- Rear end wall of a servo motor: it carries the rear bearing, which locates the shaft, and the holding brake.
- Datum: the rear end of the motor housing, whose bore is 150 and whose outside is 177.8.
- Bearing: 47 outside, 20 bore, 14 wide. Its front face lies 4 inside the housing.
- A spring at the other end of the motor pushes the shaft and this bearing rearward with 100 N. Gear forces add about 0.55 kN radially.
- Brake: 116 across, seated 16 behind the datum, with three M5 screws on a 106.5 circle. It slips at 42 N m.
- Four M8 tie screws on a 165 circle run past it from rear to front.
- A 4 mm lead must pass forward, just outside the brake.
- Needed: 80 a year.

Bearing and housing must share one axis, so I put the spigot and the bearing seat on the same side and turn both in one chucking. The spigot is 149.96, the seat 47.04 and 14 deep.

Behind the seat the bore drops to 41. That leaves a shoulder 3 high and 6 thick, which bears on the outer ring only and takes the 100 N. The ring is bonded in, so it can't creep.

6061 is enough. The brake's 42 N m is 42 / 0.053 / 3 = 260 N on each M5 screw, and their threads run through the full 20 mm. The lead gets a 6.6 hole at a radius of 61.5, whose edge just clears the brake's rim.

The disc is 177 across, a little inside the housing. Only 1.5 is left outside the 9 mm tie holes, which is acceptable because that rim is merely clamped.

CAD program (CadQuery, mm):

```python
"""Large motor shield. z = 0 is the motor's front mounting face, and +z points forward; the housing's rear end, the brief's datum, lies at z = -164."""

import cadquery as cq

LEAD = 0.5  # lead-in on turned edges and seats
SLIP = 0.04  # play of a pilot or of a bonded seat, off the male diameter
CLEARANCE = {8: 9}
HEAD = {5: (8.5, 4)}  # ISO 4762: head, key
BEARINGS = {"6204": (20, 47, 14)}

stator_d = 150
ties = (165, 8)  # bolt circle, thread
brake = (116, 5)  # diameter, screw thread
lip = 4
shield_t = 16

shield_z = -164
brake_z = shield_z - shield_t
top = shield_z + lip

_, outer, width = BEARINGS["6204"]
pilot_r = (stator_d - SLIP) / 2
rim_r = (ties[0] + 12) / 2
shoulder_r = (outer - 6) / 2  # it bears on the outer ring's face, inside the ring's rounded corner
seat_r = (outer + SLIP) / 2
seat_z = top - width

# The half section (radius, z), with a lead-in on each square outside corner
profile = [
    (pilot_r - LEAD, top),
    (pilot_r, top - LEAD),
    (pilot_r, shield_z),
    (rim_r - LEAD, shield_z),
    (rim_r, shield_z - LEAD),
    (rim_r, brake_z + LEAD),
    (rim_r - LEAD, brake_z),
    (shoulder_r + LEAD, brake_z),
    (shoulder_r, brake_z + LEAD),
    (shoulder_r, seat_z - LEAD),
    (shoulder_r + LEAD, seat_z),
    (seat_r, seat_z),
    (seat_r, top - LEAD),
    (seat_r + LEAD, top),
]

shield = cq.Workplane("XZ").polyline(profile).close().revolve(360, (0, 0), (0, 1))

# Tie bolts, brake screws and the way for the leads
brake_pcd = brake[0] - HEAD[brake[1]][0] - 1
result = (
    shield.copyWorkplane(cq.Workplane("XY", origin=(0, 0, top)))
    .polarArray(ties[0] / 2, 45, 360, 4)
    .hole(CLEARANCE[ties[1]])
    .polarArray(brake_pcd / 2, 60, 360, 3)
    .hole(brake[1])
    .pushPoints([(brake[0] / 2 + 3.5, 0)])
    .hole(6.6)
)
```
